This member runs lengthways at mid-height along each side of a robot's welded steel frame. It ties two posts together and carries the ends of two cross bars, which hold the wheel springs and the lift.
- Datum: the member's middle, y along it.
- The posts' facing sides stand at y ±277.5; they are 25 mm square, in mild steel.
- The cross bars, 25 mm square, are welded to its inner side at y ±91.5. Each brings up to 400 N, in any direction.
- The sheet skin lies on its outer side, in one plane with the posts, and is held by M5 screws at y ±95. These are worked from outside only.
- Two per robot, 80 a year.

Two loads of 400 N, each 186 mm from a post, bend the rail with 400 × 0.186 = 74 N·m if the ends are taken as free to turn. I use 25 × 25 × 2.5 mm square tube in S235. At the weakest section, where a screw hole is cut from the outer wall, its section modulus is about 1,170 mm³ for a level load, and 970 mm³ for the worst slanting one, which bends it over a corner. The stress is then up to 77 MPa, against a yield of 235 MPa.

The 25 mm size also brings the rail flush with the posts, so that the skin lies flat, and gives the cross bars a face of their own height to weld to.

It is sawn square to 555 mm, the distance between the posts. The only other features are two 7 mm holes in the outer wall at ±95 mm. They take M5 rivet nuts, because the wall is too thin for a lasting thread and its back cannot be reached.

CAD program (OpenSCAD, mm):

```openscad
// Side rail, drawn about its middle: z runs along it (the brief's y), x is up and +y faces the skin.

$fn = 96;
eps = 0.01;

TUBE = 25;
TUBE_WALL = 2.5;
TUBE_R = 3;
SIDE_POST_Y = 290;
RAIL_SCREW_Y = 95;
RIVET_NUT = [7, 12, 5];  // M5: hole, length, depth at which its thread starts
SIDE_RAIL_L = 2 * SIDE_POST_Y - TUBE;

module rounded_square(width, radius) {
    offset(r = radius)
        square(width - 2 * radius, center = true);
}

module square_tube(length) {
    linear_extrude(length, center = true)
        difference() {
            rounded_square(TUBE, TUBE_R);
            rounded_square(TUBE - 2 * TUBE_WALL, TUBE_R - TUBE_WALL);
        }
}

// A tube's wall is too thin for a thread: these holes take rivet nuts.
module side_rail_holes() {
    for (k = [-1, 1])
        translate([0, TUBE / 2 + eps, k * RAIL_SCREW_Y])
            rotate([90, 0, 0])
                cylinder(d = RIVET_NUT[0], h = TUBE_WALL + 1 + eps);
}

module side_rail() {
    difference() {
        square_tube(SIDE_RAIL_L);
        side_rail_holes();
    }
}

side_rail();
```
